This part closes the left end of the steel control box at the rear of a radio-controlled mower. The emergency stop and the aerial also have to go on this end, where they can be reached and are free of the steel.

From the box's lower rear corner:
- box: 145 mm long and 130 mm high at the front, folded from 2 mm mild steel;
- lid: lies level from the front to 76 mm ahead of the rear, then slopes down to 67 mm high at the rear; its bend has a 2 mm inside radius. The shut lid rests on this part;
- stop button: 22 mm thread, 40 mm head, 47 mm deep inside;
- aerial: M12 thread, 40 mm base;
- inside, thick cables rise to 36 mm above the floor close to this end.

Rain, vibration, a hard slap on the button. 400 a year.

The end is a flat plate whose outline follows the box and the underside of the lid, so the lid lands along its upper edge. It is 2 mm S235 like the box, laser cut and welded on. At the ridge a 3 mm radius clears the lid's bend.

The stop button reaches 47 mm inward, close beside the cables. Its 22.3 mm hole is therefore 68 mm up, which keeps the button's body about 20 mm above them. It sits 97 mm from the rear, under the high part of the lid, with room for a hand round the head.

The aerial's stud is short and can go lower. Its 12.3 mm hole is 30 mm from the rear and 34 mm up, so the 40 mm base stays on the plate all round. The two holes are 75 mm apart, which leaves 35 mm between button head and aerial, so a slap on one does not hit the other.

The part in OpenSCAD (millimetres):

```openscad
/*
Box end left.

x points forward, y to the left and z up. The box's lower rear corner is at x = -125, z = 0; y = 0 is the plate's outer face.
The height constants count from the ground; DECK_Z is the height of that corner.
*/

$fn = 96;

SHEET = 2;  // the box and its ends
REAR_X = -125;
DECK_Z = 406;
PANEL_HOLE = 22.3;  // for 22 mm panel switches
BOX_FRONT = 20;
BOX_TOP = 536;
BOX_RIDGE = -49;
BOX_EAVE = 473;
// on the left end of the box
STOP_BUTTON = [-28, 474];
AERIAL = [-95, 440];
RIDGE_R = 3;
eps = 0.01;

// A cylinder along y, at = [x, z], from y[0] to y[1].
module pin_y(d, at, y) {
    translate([at[0], y[1], at[1]])
        rotate([90, 0, 0])
            cylinder(d = d, h = y[1] - y[0]);
}

module outline() {
    top = BOX_TOP - DECK_Z;
    eave = BOX_EAVE - DECK_Z;
    slope = atan2(top - eave, BOX_RIDGE - REAR_X);
    centre = [BOX_RIDGE + RIDGE_R * tan(slope / 2), top - RIDGE_R];
    steps = 12;

    polygon(concat(
        [[REAR_X, 0], [BOX_FRONT, 0], [BOX_FRONT, top]],
        [for (i = [0:steps])
            let (a = 90 + slope * i / steps)
            centre + RIDGE_R * [cos(a), sin(a)]],
        [[REAR_X, eave]]
    ));
}

module box_end_right() {
    rotate([90, 0, 0])
        linear_extrude(SHEET)
            outline();
}

difference() {
    box_end_right();
    pin_y(PANEL_HOLE, STOP_BUTTON - [0, DECK_Z], [-SHEET - eps, eps]);
    pin_y(12.3, AERIAL - [0, DECK_Z], [-SHEET - eps, eps]);
}
```
